- Base of a robot arm that lifts 20 kg; joins its first joint to a worktop.
- Below: a flat metal seat, 238 mm across, in a 242 mm hole in wood that lies 1 mm lower. Six M10 on a 210 circle at 30°, 90° and so on; screws go in from above. Two 8 mm pins on the same circle at 0° and 180°, 8 mm proud.
- On the seat's axis: a cable socket on a bracket 135 mm long, 24 mm high. The cable goes up the middle.
- Above, 102.3 mm over the seat: the joint's face, with a spigot 142 across and 3 high, and four 8 mm pins, 8 proud, on radius 76 at 0°, 100°, 180° and 260°.
- A two-part V-clamp joins the faces. It grips a conical flange: tip radius 87, 2.5 thick there, flank 20°, neck radius 81, free to 9.5 mm from the face.
- Load in an emergency stop: 1330 Nm twisting, or 1500 Nm tilting.
- 40 a year.

The interfaces are round and need true seats, so the foot is turned from 6061-T6 and then milled and drilled. At 40 a year a casting pattern would save little, since every mating face is machined anyway.

It widens from the clamp to 245 mm, which covers the gap around the seat. Inside it is hollow to 184 mm, with room for the socket, and narrows to 136 mm for the cable.

Six pockets, 20 mm wide and open at the top, let the screws down to seats 20 mm thick. Tilting puts 2 x 1500 / (6 x 0.105) = 4.8 kN on the worst screw. Behind the pockets the wall is 3 mm, and the full wall between them carries the load.

Twisting puts 1330 / (4 x 0.076) = 4.4 kN on each upper pin, 68 MPa on its hole. These holes are 8.05 mm, so four pins enter together. Below, one pin has a round hole and the other a slot, so their spacing isn't critical. A 12 mm spare cable outlet opens into one pocket.

The model, in CadQuery:

```python
"""Foot."""

import math
import cadquery as cq

CLEARANCE = {3: 3.4, 4: 4.5, 5: 5.5, 6: 6.6, 8: 9, 10: 11, 12: 13.5}
LEAD_IN = 0.5
SHOULDER_HEIGHT = 236.3
BAND = 1.5  # how far the flat ring stands over its clamp, and overhangs it
FLANK = 20  # angle of the clamp's wedge
SPIGOT = 3

# Two conical flanges, centred by a spigot and clocked by a pin, that two clamp halves draw together.
RADIUS = 102  # over the flat ring
HALF = 8  # half the clamp's width
TIP = 87  # flange radius
NECK = 81
RIM = 2.5  # flange thickness at its tip
SPIGOT_RADIUS = 71
PIN = 8
PIN_ANGLES = (0, 100, 180, -100)  # several pins carry the torque where the clamp would slip; they stand unevenly, so that one position only goes
PIN_PLAY = 0.05  # their play in the female flange
ROOT = RIM + (TIP - NECK) * math.tan(math.radians(FLANK))
SHOULDER = HALF + BAND
BORE = SPIGOT_RADIUS - 3
PIN_AT = (SPIGOT_RADIUS + NECK) / 2

BRANCH_AT = 134
FOOT_D, FOOT_CIRCLE, FOOT_SCREW, FOOT_SEAT, FOOT_POCKET, FOOT_PIN, FOOT_SLOT, FOOT_ROOM = 245, 210, 10, 20, 20, 8, 10, 92
FOOT_HEIGHT = SHOULDER_HEIGHT - BRANCH_AT


def chamfered(points):
    """Corners (r, z); a third number breaks that corner by so much."""
    out = []
    for before, p, after in zip([points[-1], *points], points, [*points[1:], points[0]]):
        if len(p) == 2:
            out.append(p)
            continue
        for q in (before, after):
            share = p[2] / math.hypot(q[0] - p[0], q[1] - p[1])
            out.append((p[0] + (q[0] - p[0]) * share, p[1] + (q[1] - p[1]) * share))
    return out


def foot_profile():
    """z runs down from the clamp face."""
    bottom = FOOT_HEIGHT
    return [
        (BORE, SPIGOT + 1), (SPIGOT_RADIUS, SPIGOT + 1), (SPIGOT_RADIUS, 0, LEAD_IN),
        (TIP, 0, 0.3), (TIP, RIM), (NECK, ROOT), (NECK, SHOULDER),
        (RADIUS - 1, SHOULDER, 1), (RADIUS + 2, 30), (RADIUS + 7, 52), (RADIUS + 14, 76),
        (FOOT_D / 2, bottom - 8), (FOOT_D / 2, bottom, 1),
        (FOOT_ROOM, bottom, 1), (FOOT_ROOM, SHOULDER + 14), (BORE, SHOULDER + 6),
    ]


OUTLET, OUTLET_HEAD, OUTLET_HEIGHT = 12, 16, 44  # a spare cable outlet at the back of the pocket at +y, with a flat for the head of its plug
OUTLET_FACE = cq.Plane(
    origin=(0, (FOOT_CIRCLE - FOOT_POCKET) / 2 - 0.2, FOOT_HEIGHT - OUTLET_HEIGHT),
    xDir=(1, 0, 0),
    normal=(0, 1, 0),
)


def pin_slot():
    """The second pin stands in a slot, so that the distance between the two doesn't matter."""
    return (
        cq.Workplane("XY", origin=(0, 0, FOOT_HEIGHT))
        .center(-FOOT_CIRCLE / 2, 0)
        .slot2D(FOOT_SLOT, FOOT_PIN + 0.03)
        .extrude(-10)
    )


def make_foot():
    body = cq.Workplane("XZ").polyline(chamfered(foot_profile())).close().revolve(360, (0, 0, 0), (0, 1, 0))

    pockets = (
        cq.Workplane("XY")
        .polarArray(FOOT_CIRCLE / 2 + FOOT_POCKET, 30, 360, 6)
        .slot2D(3 * FOOT_POCKET, FOOT_POCKET)
        .extrude(FOOT_HEIGHT - FOOT_SEAT)
    )

    pins = [(PIN_AT * math.cos(math.radians(a)), PIN_AT * math.sin(math.radians(a))) for a in PIN_ANGLES]
    pin_holes = cq.Workplane("XY").pushPoints(pins).circle((PIN + PIN_PLAY) / 2).extrude(PIN + 1)

    bottom = cq.Workplane("XY", origin=(0, 0, FOOT_HEIGHT))
    screw_holes = bottom.polarArray(FOOT_CIRCLE / 2, 30, 360, 6).circle(CLEARANCE[FOOT_SCREW] / 2).extrude(-FOOT_SEAT)
    foot_pin_hole = bottom.pushPoints([(FOOT_CIRCLE / 2, 0)]).circle((FOOT_PIN + 0.03) / 2).extrude(-10)

    outlet_flat = cq.Workplane(OUTLET_FACE).circle((OUTLET_HEAD + 1) / 2).extrude(5)
    outlet_hole = cq.Workplane(OUTLET_FACE).circle(OUTLET / 2).extrude(-4)

    return (
        body.cut(pockets)
        .cut(pin_slot())
        .cut(pin_holes)
        .cut(screw_holes)
        .cut(foot_pin_hole)
        .cut(outlet_flat)
        .cut(outlet_hole)
    )


result = make_foot()
```
